- Side door of a robot's body, through which a battery 92 mm wide and 165 mm high is drawn out by its webbing loop. Opens 95 degrees by hand.
- Datum: hinge axis, leaning in by 11.5 degrees with the body's side; heights along it from its middle.
- The body's skin lies 17 mm outside the axis. It is flat from 47.5 mm behind the axis rearward; ahead of that it curves in, with a radius of about 135 mm.
- Opening: front edge 20.5 mm behind the axis, corners 13 mm; from 108 mm below to 105 mm above the middle. A tank begins 148 mm behind the axis.
- Two hinge arms, 65 mm below and 55 mm above the middle. Each has 3.2 mm holes 40 and 52 mm behind the axis, on a face 7 mm outside it.
- Steel washers for holding it shut: 141 mm behind, 75 mm up and down, faces 11 mm outside the axis. They sit on a steel flange that backs the door's rear edge, from 133 mm behind the axis rearward.
- Knocks, splashes. 1,500 a year.

It is a piece of the body's own skin, so it takes the same lean and curve and a 3 mm wall, in ABS. It measures 125 x 211 mm, 33 mm wider and 46 mm higher than the battery. That lets the battery through on its loop, but leaves no room for a hand round it.

The hinge axis lies inside the body, ahead of the door, so the front edge moves in an arc past the shell's edge. That edge is about 25 mm from the axis. I hollow the door's inner edge to a radius of 26 mm, and it passes with about 1 mm.

Four bosses reach from the skin to the hinge arms. Their 2.3 mm holes take tapping screws and stop 2 mm short of the outside, so nothing shows there. Two magnets, 3 mm thick, are bonded to the inner face and just meet the washers. The door is pulled open by a knob. A finger notch in the rear edge would stand out less, but one 5 mm deep is too narrow: with the 1 mm gap to the tank it leaves a slot of 6 mm, and a fingertip needs about 15 mm. A deeper notch would not help: the steel flange lies only 3.5 mm behind the door's inner face, so a finger cannot hook in behind the edge, and a notch reaching past the flange would let splashes in. So the rear edge is straight, and a 4.5 mm hole at mid-height, 120 mm behind the axis, takes a knob 20 mm high. An M4 screw holds it from inside, 12 mm ahead of the flange. The body leans in here, so the knob still stands about 10 mm inside the robot's skirt, out of the way of knocks. The door is moulded square to its face.

The part in build123d (millimetres):

```python
"""Battery door."""

import math
from functools import cache
from build123d import *

CORNER = 86.5
WALL = 3
MID_LOW = 200
MID_HALF = 246
MID_LEAN = 11.5
NECK = 444
SEAM = -13
DOOR_Z, DOOR_PIVOT, DOOR_LOW, DOOR_HIGH, DOOR_HINGES = 320, 134, -107, 104, (-65, 55)
HINGE_DEPTH = 17
HINGE_REACH = 22
ARM_SCREWS = (-40, -52)
DOOR_KNOB = (-120, 0)  # ahead of the steel flange behind the door's rear edge
Y = Vector(0, 1, 0)
Z = Vector(0, 0, 1)
CUT, KEEP = Mode.SUBTRACT, Mode.INTERSECT


def tan(degrees):
    return math.tan(math.radians(degrees))


def winding(corners):
    return math.copysign(1, sum(a[0] * b[1] - b[0] * a[1] for a, b in zip(corners, [*corners[1:], corners[0]])))


def outline(corners):
    """A sketch from corners (u, v) or (u, v, radius)."""
    corners = list(corners)[:: int(winding(corners))]
    points, runs = [Vector(c[0], c[1]) for c in corners], []
    for k, corner in enumerate(corners):
        here, radius = points[k], corner[2] if len(corner) > 2 else 0
        back, on = (points[k - 1] - here).normalized(), (points[(k + 1) % len(points)] - here).normalized()
        half = math.acos(max(-1, min(1, back.dot(on)))) / 2
        leg = radius / math.tan(half)
        runs.append([here + back * leg, here + (back + on).normalized() * (radius / math.sin(half) - radius), here + on * leg] if radius else [here])
    edges = []
    for run, following in zip(runs, [*runs[1:], runs[0]]):
        if len(run) == 3:
            edges.append(Edge.make_three_point_arc(*run))
        if (run[-1] - following[0]).length > 1e-6:
            edges.append(Edge.make_line(run[-1], following[0]))
    return Face(Wire(edges))


def rect(u0, u1, v0, v1, radius=0):
    return [(u0, v0, radius), (u1, v0, radius), (u1, v1, radius), (u0, v1, radius)]


def centred(u, v, width, height, radius=0):
    return rect(u - width / 2, u + width / 2, v - height / 2, v + height / 2, radius)


def circle(u, v, d):
    return Face(Wire.make_circle(d / 2, Plane((u, v, 0))))


def prism(axis, sketch, start, end, draft=0):
    """The sketch (x, y along z; x, z along y; y, z along x) from start to end, narrowing by the draft."""
    face = sketch if isinstance(sketch, Face) else outline(sketch)
    plane, way = {"z": (Plane.XY, 1), "y": (Plane.XZ, -1), "x": (Plane.YZ, 1)}[axis]
    length = way * (end - start)
    solid = Solid.extrude_taper(face, Z * abs(length), draft) if draft else Solid.extrude(face, Z * abs(length))
    return (solid if length > 0 else solid.mirror(Plane.XY)).moved(plane.offset(way * start).location)


def pad(axis, sketch, start, end, draft=0, mode=Mode.ADD):
    add(prism(axis, sketch, start, end, draft), mode=mode)


def pocket(axis, sketch, start, end, draft=0):
    pad(axis, sketch, start, end, draft, CUT)


def bosses(axis, spots, d, start, end, draft=0):
    add([prism(axis, circle(*spot, d), start, end, draft) for spot in spots])


def holes(axis, spots, d, start, end, draft=0):
    add([prism(axis, circle(*spot, d), start, end, draft) for spot in spots], mode=CUT)


def tier(profile):
    """A rounded square with the side profile (half width, z[, radius]), bottom to top."""
    low, high = profile[0][1], profile[-1][1]
    face = Plane.XZ * outline([(0, low), *((p[0] - CORNER, *p[1:]) for p in profile), (0, high)])
    quarter = [Solid.revolve(face, 90, Axis.Z), Solid.extrude(face, -Y * 2 * CORNER)]
    parts = [s.moved(Rot(0, 0, 90 * k) * Pos(CORNER, CORNER, 0)) for k in range(4) for s in quarter]
    return prism("z", centred(0, 0, 2 * CORNER, 2 * CORNER), low, high).fuse(*parts).clean().solid()


def mid_half(z):
    return MID_HALF - (z - MID_LOW) * tan(MID_LEAN)


@cache
def skin(half, low, high, under=0):
    return tier([(half(low) - under, low), (half(high) - under, high)])


DOOR = Location((DOOR_PIVOT, -mid_half(DOOR_Z), DOOR_Z), (-MID_LEAN, 0, 0)) * Pos(0, HINGE_DEPTH, 0)
MID_WALL = WALL / math.cos(math.radians(MID_LEAN))
DOOR_EDGE = [(SEAM - DOOR_PIVOT, DOOR_LOW), (-HINGE_REACH, DOOR_LOW, 14), (-HINGE_REACH, DOOR_HIGH, 14), (SEAM - DOOR_PIVOT, DOOR_HIGH)]


def hinge_bosses(spots):
    spots = [(x, z) for z in spots for x in ARM_SCREWS]
    bosses("y", spots, 6.4, 2 - HINGE_DEPTH, -7, 1)
    holes("y", spots, 2.3, -7, -15)


def door_relief():
    """Clears the shell's edge as the door swings."""
    return prism("z", circle(0, 0, 52), -130, 130)


with BuildPart() as part:  # in the frame of its hinges
    add((skin(mid_half, MID_LOW, NECK) - skin(mid_half, MID_LOW - 1, NECK + 1, MID_WALL)).moved(DOOR.inverse()))
    pad("y", DOOR_EDGE, -30, 10, mode=KEEP)
    pocket("y", circle(*DOOR_KNOB, 4.5), -30, 10)  # for the knob's M4 screw
    add(door_relief(), mode=CUT)
    hinge_bosses(DOOR_HINGES)

result = part.part
```
